At each end of a drive shaft, an M6 screw in the shaft must clamp a stack of parts endwise through this piece, with the screw tightened to 7 Nm. At one end it presses on the inner ring of a bearing, 15 mm bore and 21.4 mm outside, and must not touch the seal beyond; there a recess 28 mm across leaves 9 mm from the ring's face to a fixed wall, screw head included. At the other end it presses on an aluminium pulley's hub whose 17 mm bore has a 0.5 mm chamfer and a keyway 5 mm wide and 2.3 mm deep, open at that face; both shaft ends stop 0.5 mm short of the faces to be clamped, the M6 threads are 14 mm deep, and 800 pieces are used a year.

The 9 mm recess rules out a cap screw, whose 6 mm head would leave only 3 mm for the washer and no running clearance. A countersunk screw lies flush, so the washer can be 7 mm thick and still clear the wall by 2 mm.

That thickness keeps about 3.5 mm of full metal under the countersink, where the washer bridges the gap over the shaft's end. With a 20 mm screw, 12.5 mm is left in the thread.

The outside is 21 mm, just inside the bearing's inner ring. On the pulley the contact runs from 18 to 21 mm, broken by the keyway, about 84 mm². The screw's 7 Nm gives roughly 5.8 kN, so the aluminium sees some 69 MPa.

It is a plain ring, turned from free-cutting steel bar and blackened. The same piece fits both ends.

The model, in CadQuery:

```python
"""End washer."""

import cadquery as cq

CLEARANCE = {4: 4.5, 5: 5.5, 6: 6.6, 8: 9.0}
COUNTERSINK = {4: 9, 6: 13.5, 8: 18}  # ISO 10642
SPACER_D = 21
END_WASHER_T = 7

result = (
    cq.Workplane("XY")
    .circle(SPACER_D / 2)
    .extrude(END_WASHER_T)
    .faces(">Z")
    .workplane()
    .cskHole(CLEARANCE[6], COUNTERSINK[6], 90)
)
```
